- Carries the rod of a robot's last-resort stop, behind its base. 400 a year.
- Datum: the base's milled deck is z = 0, the robot's upright axis x = y = 0, and y points to the rear.
- Deck: reaches to x ±65; four M10 threads at x ±48, y 144 and 178; two 12 mm dowels at x ±24, y 156, standing 14 high.
- Rod: 25 mm, along x, at y 170, z 38.
- On the rod: a dog 40 long, 35 high and 36 wide that slides 28 either way, then a 52 long crush sleeve on each side, 35 across at its foot. Beyond that 8 long foot the sleeve is a tube, 32 across with a wall of 1.75, which folds up by 32. The bracket backs up both sleeves.
- Load: 30 kN along the rod while a sleeve folds, about 40 at first; either direction, rarely.
- Room: above z 31 a lug sweeps out to a radius of 151. A hatch that lifts off begins at y 203.
- Indoors, dust and splashes.

The dog, its travel and two sleeves need 40 + 2 x (28 + 52) = 200 mm between two supports. That makes a channel: a floor with an ear at each end.

I mill it from 60 mm square bar of 42CrMo4, bought quenched and tempered, 236 long, so no weld lies in the load path. Each ear is 18 thick. The floor overhangs the deck, and 40 kN at 28 above its middle bends it there with 1,120 N m: 280 MPa over 60 x 20²/6 = 4,000 mm³, plus 33 of tension. The rod also lies 9 behind the bar's middle, which adds up to 40,000 x 9 / 12,000 = 30 at the rear edge. That makes 343, above the 335 at which S355 of this thickness yields, and the slots under the sleeves raise it to about 560. Hence the 42CrMo4, which yields at 650. At the counterbores, the rear two of which open into the slots, the floor is weaker and relies on the screws' preload, which is to be tested.

The floor is 20 thick, which leaves the dog 0.5 of clearance. The M10 heads sink 11 into it, out of the dog's way, with 9 of steel beneath them. Two round dowels share the blow at 40,000 / 226 = 177 MPa of shear, so their holes are reamed to H7 and held to position 0.02. Both ears are reamed in line for the rod. The ears' inner corners lie 165 from the robot's axis, clear of the lug.

A plain floor would leave a folding sleeve too little room. The sleeve's 44 of tube, 166 mm² in section, ends up 12 long: its steel alone then fills 37.4 across round the rod, and real folds about 44, where a plain floor allows 36. The folds would jam on it and drive the load up. So the floor has a slot under each sleeve, 30 wide, centred under the rod and 5 deep, which allows 46. If the sleeve folds first at the dog, it bulges about 6 from its end, at x 54, so each slot begins at x 52. There the bulge passes the rear screw's head by only about 0.5, which a trial crush must confirm. The slot ends at x 96, beyond the tube, and leaves the ear's root whole.

The slots leave the overhang 1,050 mm² and make its section lopsided, so that it bends askew. At its rear edge it bears 38 MPa of tension, 440 of bending over the deck's edge and 81 of bending sideways: about 560, which the 42CrMo4 takes.

CAD program (build123d, mm):

```python
"""Stop bracket, of quenched and tempered 42CrMo4. Here z counts from the base's sole, so the deck, the brief's z = 0, lies at z = 142."""

from typing import NamedTuple
from build123d import *

PITCH = {3: 0.5, 4: 0.7, 5: 0.8, 6: 1, 8: 1.25, 10: 1.5, 12: 1.75, 16: 2, 20: 2.5}  # ISO 261, coarse
CLEARANCE = {3: 3.4, 4: 4.5, 5: 5.5, 6: 6.6, 8: 9, 10: 11, 12: 13.5, 16: 18}  # ISO 273
SINK = {3: 6.5, 4: 8, 5: 10, 6: 11, 8: 15, 10: 18, 12: 20, 16: 32}  # counterbores and spot faces
UP, DOWN = (Align.CENTER, Align.CENTER, Align.MIN), (Align.CENTER, Align.CENTER, Align.MAX)
CUT = Mode.SUBTRACT


def facing(way, x=0, y=0, z=0):
    """The plane through (x, y, z) that looks along way. Its first axis is X, or Y if it looks along X."""
    normal = [float(way[0] + "1") * (axis == way[1]) for axis in "XYZ"]
    return Plane((x, y, z), x_dir=(0, 1, 0) if way[1] == "X" else (1, 0, 0), z_dir=normal)


def grid(us, vs):
    return tuple((u, v) for u in us for v in vs)


def both(size):
    return (-size, size)


class Holes(NamedTuple):
    """A pattern of holes that go down from face."""
    face: Plane
    spots: tuple
    d: float
    depth: float
    kind: str = "drill"  # or "ream", "tap", "tap through"
    sink: tuple = (0, 0)  # counterbore or spot face: diameter, depth
    pitch: float = 0

    @property
    def seats(self):
        """Where the heads bear."""
        return [self.face.location * Pos(u, v, -self.sink[1]) for u, v in self.spots]

    @property
    def drilled(self):
        """A blind thread is drilled two pitches deeper."""
        return self.depth + 2 * self.pitch if self.kind == "tap" else self.depth


def tapped(face, spots, m, depth, through=False, sink=(0, 0), pitch=0):
    return Holes(face, spots, m, depth, "tap through" if through else "tap", sink, pitch or PITCH[m])


def clear(face, spots, m, depth, sunk=0):
    return Holes(face, spots, CLEARANCE[m], depth, "drill", (SINK[m] * bool(sunk), sunk))


def drill(*patterns):
    """Cuts hole patterns into the part that is being built."""
    for holes in patterns:
        core = (holes.d - holes.pitch, holes.drilled) if holes.kind == "tap" else (0, 0)
        for d, depth in ((holes.d, holes.depth), holes.sink, core):
            if d:
                with Locations(*[holes.face.location * Pos(u, v) for u, v in holes.spots]):
                    Cylinder(d / 2, depth, align=DOWN, mode=CUT)


STOP_DECK = 142
STOP_SPOTS, STOP_DOWEL_SPOTS, STOP_DOWEL = grid(both(48), (144, 178)), grid(both(24), [156]), (12, 28)
STOP_HOLES = tapped(facing("+Z", z=STOP_DECK), STOP_SPOTS, 10, 20)
STOP_DOWEL_HOLES = Holes(STOP_HOLES.face, STOP_DOWEL_SPOTS, STOP_DOWEL[0], STOP_DOWEL[1] / 2 + 1, "ream")
STOP_ROD, STOP_ROD_D = facing("+X", 0, 170, 180), 25
DOG_L = 40
DOG_TRAVEL = 28
CRUSH_L = 52
STOP_BAR, STOP_Y, STOP_FLOOR, STOP_EAR = 60, 161, 20, 18
STOP_GAP = DOG_L + 2 * (DOG_TRAVEL + CRUSH_L)
STOP_L = STOP_GAP + 2 * STOP_EAR
FOLD_SLOT_X, FOLD_SLOT, FOLD_SLOT_DEPTH = 74, (44, 30, 8), 5  # room for a sleeve's folds: middle; length, width and corner radius; depth
STOP_BRACKET_HOLES = clear(facing("+Z", z=STOP_DECK + STOP_FLOOR), STOP_SPOTS, 10, STOP_FLOOR, 11)
STOP_BRACKET_DOWEL_HOLES = STOP_DOWEL_HOLES._replace(face=STOP_BRACKET_HOLES.face, depth=STOP_FLOOR)
STOP_ROD_HOLE, DOG_HOLE = [Holes(STOP_ROD.offset(length / 2), ((0, 0),), STOP_ROD_D, length, "ream") for length in (STOP_L, DOG_L)]

with BuildPart() as bracket:
    with Locations((0, STOP_Y, STOP_DECK)):
        Box(STOP_L, STOP_BAR, STOP_BAR, align=UP)
    with Locations((0, STOP_Y, STOP_DECK + STOP_FLOOR)):
        Box(STOP_GAP, STOP_BAR, STOP_BAR, align=UP, mode=CUT)
    with BuildSketch(STOP_BRACKET_HOLES.face), Locations(*grid(both(FOLD_SLOT_X), [STOP_ROD.origin.Y])):
        RectangleRounded(*FOLD_SLOT)
    extrude(amount=-FOLD_SLOT_DEPTH, mode=CUT)
    drill(STOP_BRACKET_HOLES, STOP_BRACKET_DOWEL_HOLES, STOP_ROD_HOLE)

result = bracket.part
```
